The running surface of a drive wheel on an indoor driverless carrier.

- It sits on an aluminium rim, 110 mm across and 56 mm wide. Three knurled ribs, 113 mm across and 6 mm wide, start 10, 25 and 40 mm from the rim's inner face.
- The axle rides 62.5 mm above the floor.
- The body's side wall is 8 mm beyond the rim's outer face.
- Wheel load: up to 610 N. The floor's grip can pull with up to 490 N, forwards or sideways.
- Speed 1.5 m/s, on smooth concrete, for 8 hours a day. It must not mark the floor or work loose on the rim.
- 600 a year.

The axle height makes the tread 125 mm across, which leaves 7.5 mm of material over the rim and 6 mm over its ribs. TPU resists abrasion and grips smooth concrete without the black marks of many rubbers.

It is moulded directly round the primed rim, because a separate tyre could creep. Full grip puts 490 × 62.5/55 = 557 N round the rim's surface, only 0.03 MPa over some 19,000 mm². Sideways, the flanks of the three ribs alone would bear 490/1,576 = 0.31 MPa, so the tread stays on even where the bond is poor.

The outside is turned true to the rim's bore after moulding, so that the wheel runs round. Its width matches the rim's 56 mm, which keeps the 8 mm to the wall. The outer edges are rounded at 2 mm, so they don't tear when the vehicle turns on the spot.

CAD program (build123d, mm):

```python
"""Tread."""

from build123d import *

WHEEL_D = 125
RIM_D = 110
WHEEL_WIDTH = 56
RIM_RIB_D, RIM_RIB, RIM_RIB_ZS = 113, 6, (10, 25, 40)  # knurled; they key the tread
UP = (Align.CENTER, Align.CENTER, Align.MIN)


def chamfered(corners):
    """(radius, z) points of a turned section, from corners (diameter, z) or (diameter, z, chamfer)."""
    points, sharp = [], [Vector(corner[0] / 2, corner[1]) for corner in corners]
    for k, corner in enumerate(corners):
        neighbours = (sharp[k - 1], sharp[(k + 1) % len(sharp)])
        points += [sharp[k] + (n - sharp[k]).normalized() * corner[2] for n in neighbours] if len(corner) > 2 else [sharp[k]]
    return [(p.X, p.Y) for p in points]


def turned(corners):
    with BuildSketch() as section:
        Polygon(*chamfered(corners), align=None)
    return Plane.XZ * section.sketch


TREAD_EDGE = 2
RIM_RIBS = [corner for z in RIM_RIB_ZS for corner in ((RIM_D, z), (RIM_RIB_D, z), (RIM_RIB_D, z + RIM_RIB), (RIM_D, z + RIM_RIB))]
RIM_OUTSIDE = [(RIM_D, 0), *RIM_RIBS, (RIM_D, WHEEL_WIDTH)]
TREAD_BORE_SECTION = [(0, 0), *RIM_OUTSIDE, (0, WHEEL_WIDTH)]

with BuildPart() as tread:
    Cylinder(WHEEL_D / 2, WHEEL_WIDTH, align=UP)
    fillet(tread.edges().filter_by(GeomType.CIRCLE), TREAD_EDGE)
    revolve(turned(TREAD_BORE_SECTION), Axis.Z, mode=Mode.SUBTRACT)

result = tread.part
```
